- Locks a switch box to a busway duct. A hand lifts the arm behind the duct's lip; a screw then draws it forward, away from the duct.
- Datum: the front one of two level 6 mm pins on the end wall. The other is 39 mm nearer the duct. Their heads leave 3.4 mm.
- Lip: 2 mm thick, near face 58 mm from the datum, lower end 21 mm above it, varying 1.5 mm in or out.
- M6 draw screw: 14 mm out from the wall, sloping 4.5° down to the front, against an ear 47.5 to 50.5 mm ahead, its top 10 mm above the screw's axis. Its nut has an 8.7 mm spigot. 0.7 N·m gives 0.7 / (0.2 x 0.006) = 583 N.
- Safety link, 4.2 to 7.2 mm out: descends from 17 mm above the pins to their level, its front corner reaching 48 mm ahead. Block it until 7 mm of draw.
- Indoor; 3,000 yearly.

Lift, draw and interlock are all in one 3 mm S355 plate. Its tabs are too short for a brake, so it is stamped in a progressive die, then zinc plated.

The front pin runs in a straight slot, the rear one in an L. The arm first lifts 4.5° and then slides 10 mm; once drawn, it cannot drop. The tooth, 70 mm from the front pin, rises 70 x sin 4.5° = 5.5 mm and overlaps the lip by about 2 mm once drawn. It grips at 8.5 mm of draw, and the 10 mm covers the lip's variation.

A tab 10 mm wide takes the thumb. A narrow bar runs forward outside the link, and its widened end stands in the link's way until 7 mm of draw.

The screw pulls 12 mm outside the plate's middle, so 583 N bends it with about 7 N·m. With its lower edge 9 mm below the pins, as at the rear, only 2.9 + 5.9 = 8.8 mm of the plate's width would be left beside the front slot: 7,000 / (8.8 x 3² / 6) = 530 MPa, and S355 yields at 355 MPa. The arm would bend for good at 0.7 N·m. So along the whole front slot the edge lies 18 mm below the pins; the 17.8 mm left carries 7,000 / (17.8 x 3² / 6) = 262 MPa. The nut's ear reaches down as far: its bend, 24 mm wide, carries 7,000 / (24 x 3² / 6) = 194 MPa, where 15 mm would carry 311 MPa. Behind the slot the edge rises again, as the rear pin's head takes up the bending there. Even so, the screw may only be snugged, and the arm needs a load test.

The part in FreeCAD (millimetres):

```python
"""Clamp arm. Lifted by its tab, it sets its tooth behind the duct's bottom lip, which it grips after 8.5 of draw; from 7 the safety link passes.
At ON the link keeps it drawn 3, so it cannot drop.
Shown before the lift: the pins' level is z = 0, the front pin is at y = -50 and the duct lies towards +y; x = 0 is the plate's inner face, 0.2 off the wall."""

import math

import FreeCAD as App
import Part
from FreeCAD import Vector

PLATE = 3  # levers and brackets, bent at one thickness
PLAY = 0.2
PIN_D = 6
PIN_HOLE = PIN_D + PLAY
CLAMP_PINS = (-11, -50)
CLAMP_DRAW = 10
CLAMP_LIFT = 4.5
TOOTH_Y, LINK_STOP_Y = 20, -90.5  # the arm's edges that meet the duct's lip and the safety link
DRAW_X = -14
NUT_EAR = -64
CLINCH_D = 8.7
LOW_EDGE = -18  # of the plate along the front slot, and of the nut's ear: the draw screw bends both

XZ = App.Rotation(Vector(1, 0, 0), 90)  # x stays, y becomes z
YZ = App.Rotation(Vector(1, 1, 1), 120)  # x becomes y, y becomes z


def placed(shape, position, rotation=App.Rotation()):
    return shape.transformed(App.Placement(position, rotation).toMatrix())


def patch(x0, x1, y0, y1, radius):
    """A rectangle of sheet between its edges."""
    sheet = Part.makeBox(x1 - x0, y1 - y0, PLATE, Vector(x0, y0, 0))
    return sheet.makeFillet(radius, [e for e in sheet.Edges if e.BoundBox.ZLength > PLATE / 2])


def strip(points, thickness, width, radius):
    """Sheet bent square along a centre line; radius: the inner one of the bend."""
    start, corner, end = [Vector(*point) for point in points]
    a = (corner - start).normalize() * (thickness / 2)
    b = (end - corner).normalize() * (thickness / 2)
    inner, outer = corner + b - a, corner - b + a
    outline = [start + b, inner, end - a, end + a, outer, start - b, start + b]
    sheet = Part.Face(Part.makePolygon(outline)).extrude(Vector(0, 0, width))
    for point, r in ((inner, radius), (outer, radius + thickness)):
        middle = point + Vector(0, 0, width / 2)
        sheet = sheet.makeFillet(r, [e for e in sheet.Edges if e.CenterOfMass.distanceToPoint(middle) < 0.01])
    return sheet


def prism(curves, height):
    wire = Part.Wire([curve.toShape() for curve in curves])
    return Part.Face(wire).extrude(Vector(0, 0, height))


web, shelf = -PLATE / 2, 12
rear, front = [Vector(y, 0, 0) for y in CLAMP_PINS]
lifted = front + App.Rotation(Vector(0, 0, 1), -CLAMP_LIFT).multVec(rear - front)

arm = patch(-58, 30, -9, shelf + PLATE / 2, 4)
arm = arm.cut(patch(-70, -22.5, 6, 15, 1))
tooth = [(TOOTH_Y, 0), (30, 0), (30, 14), (24, 18), (TOOTH_Y, 18), (TOOTH_Y, 0)]
tooth = Part.makePolygon([Vector(y, z, 0) for y, z in tooth])
arm = arm.fuse(Part.Face(tooth).extrude(Vector(0, 0, PLATE)))
deep = [(-52, 0), (-52, LOW_EDGE), (-32, LOW_EDGE), (-20, -9), (-20, 0), (-52, 0)]  # the ear's bend carries it on to the front
deep = Part.makePolygon([Vector(y, z, 0) for y, z in deep])
arm = arm.fuse(Part.Face(deep).extrude(Vector(0, 0, PLATE)))
arm = arm.cut(patch(8, 25, -15, 3, 1)).removeSplitter()
arm = placed(arm, Vector(-PLATE, 0, 0), YZ)

tab = strip([(web, 8), (web, -3), (-13, -3)], PLATE, 10, PLATE)
shelf_bend = strip([(web, 0), (web, shelf), (-16, shelf)], PLATE, 18, PLATE)
ear_bend = strip([(web, -50), (web, NUT_EAR), (DRAW_X, NUT_EAR)], PLATE, 6 - LOW_EDGE, PLATE)
link_arm = patch(-16, -8, -106, -35, 2).fuse(patch(-16, -0.5, -106, LINK_STOP_Y, 2)).removeSplitter()
ear = patch(DRAW_X - 8.5, -7, LOW_EDGE, 8.5, 5)

part = arm.multiFuse([
    placed(tab, Vector(0, 21.5, 0), XZ),
    placed(shelf_bend, Vector(0, -26, 0), XZ),
    placed(ear_bend, Vector(0, 0, LOW_EDGE)),
    placed(link_arm, Vector(0, 0, shelf - PLATE / 2)),
    placed(ear, Vector(0, NUT_EAR + PLATE / 2, 0), XZ),
]).removeSplitter()

depth = 2 * PLATE + 1
part = part.cut(Part.makeCylinder(CLINCH_D / 2, depth, Vector(DRAW_X + PLAY, NUT_EAR - depth / 2, 0), Vector(0, 1, 0)))

# The front pin's slot
r = PIN_HOLE / 2
right, up = Vector(r, 0, 0), Vector(0, r, 0)
draw = Vector(CLAMP_DRAW, 0, 0)
front_slot = prism([
    Part.LineSegment(front - up, front + draw - up),
    Part.Arc(front + draw - up, front + draw + right, front + draw + up),
    Part.LineSegment(front + draw + up, front + up),
    Part.Arc(front + up, front - right, front - up),
], 3 * PLATE)

# The rear pin's slot: down by the lift, then along the draw
fall = (lifted - rear).normalize()
side = Vector(fall.y, -fall.x, 0) * r
low = (side - up).normalize() * r
top = lifted.y + r
corner = Vector(rear.x + math.sqrt(r**2 - top**2), top, 0)
rear_slot = prism([
    Part.LineSegment(lifted - up, lifted + draw - up),
    Part.Arc(lifted + draw - up, lifted + draw + right, lifted + draw + up),
    Part.LineSegment(lifted + draw + up, corner),
    Part.Arc(corner, rear + up, rear + side),
    Part.LineSegment(rear + side, lifted + side),
    Part.Arc(lifted + side, lifted + low, lifted - up),
], 3 * PLATE)

for slot in (front_slot, rear_slot):
    part = part.cut(placed(slot, Vector(-2 * PLATE, 0, 0), YZ))

result = part.removeSplitter()
Part.show(result)
```
